Job: the shaft on which a suspended camera carrier rolls under its rope hub. Two gearmotors, one at each end, turn the carrier about it. Distances are from the shaft's middle and the same on both sides unless noted.

- Hub: 30 mm wide, bore 12.02 mm, with two hardened 5 mm dowels across it, at 7.5 mm each side. Their spacing can stray by some hundredths.
- Ball bearings 12 x 28 x 8 mm, from 16 to 24 mm.
- Encoder hub, 12 mm bore, from 31 to 40 mm on one side.
- Couplings, 10 mm bore, from 61 to 81 mm, each with a set screw at 71 mm, in line with the dowels.
- Torque: 16 N·m peak from each motor.
- Weight of 430 N, and a 32 N·m moment that tries to tip the shaft in its bearings.
- Damp outdoor air. 20 a year.

The shaft needs hard seats that don't rust, so it is turned from stainless 420, hardened and ground.

It is 162 mm long: 12 mm across over the middle 82 mm for hub, bearings and encoder, then 10 mm for the couplings. An 18 mm flat at each end, 0.8 mm deep, takes the set screw.

The tipping moment loads each bearing with 32 / 0.04 = 800 N, and the weight adds 215 N. At the hub's face, 5 mm from the bearing's middle, that bends the shaft with 5 N·m, or 30 MPa. Torsion is about 80 MPa in the 10 mm ends and nearly as much beside the dowel holes.

Both motors together put 32 N·m into the two dowels: 1,330 N on each shear face, or 68 MPa, if they share it evenly. Two round holes would jam if the spacing strayed. So one dowel has a round hole, which sets the shaft's place, and the other a slot 6 mm long and 5.02 mm wide. It gives along the shaft and still drives in rotation. But its 0.02 mm of play lets the dowel in the round hole take the torque first. Alone, that dowel would bear 2,670 N on each shear face, or 136 MPa, which is still little for hardened steel.

The part in CadQuery (millimetres):

```python
"""Roll shaft."""

import cadquery as cq

LEAD = 0.5
PRESS = 0.02
SHAFT_D = 12
SHAFT_END_D = 10
SHAFT_FLAT = 4.2
FLAT_L = 18
DOWEL_D = 5
DOWELS_APART = 15
DOWEL_SLOT = (6, DOWEL_D + PRESS)  # the second dowel lies in a slot along the roll shaft, so the first alone sets the shaft's place
POST_T = 14
ROLL_POST_S = 16
ROLL_SPAN = 45
COUPLING_GRIP = 20
ENCODER_T = 10
SIDES = (-1, 1)


def rod(d, length):
    """A rod along z, centred on the origin, with both rims chamfered."""
    return cq.Workplane("XY").cylinder(length, d / 2).faces("|Z").edges().chamfer(LEAD)


ROLL_END = ROLL_POST_S + ROLL_SPAN + COUPLING_GRIP
SEAT_L = POST_T + ENCODER_T + 1
ROLL_SEAT = ROLL_POST_S + SEAT_L

flats = (
    cq.Workplane("XY")
    .pushPoints([(0, SHAFT_FLAT + 1, s * (ROLL_END - FLAT_L / 2)) for s in SIDES])
    .box(SHAFT_D, 2, FLAT_L)
)

shaft = (
    rod(SHAFT_END_D, 2 * ROLL_END)
    .union(rod(SHAFT_D, 2 * ROLL_SEAT))
    .cut(flats)
    .copyWorkplane(cq.Workplane("XZ"))
    .pushPoints([(0, -DOWELS_APART / 2)])
    .circle(DOWEL_D / 2)
    .extrude(SHAFT_D, both=True, combine="cut")
    .copyWorkplane(cq.Workplane("XZ"))
    .pushPoints([(0, DOWELS_APART / 2)])
    .slot2D(*DOWEL_SLOT, angle=90)
    .extrude(SHAFT_D, both=True, combine="cut")
)

result = shaft
```
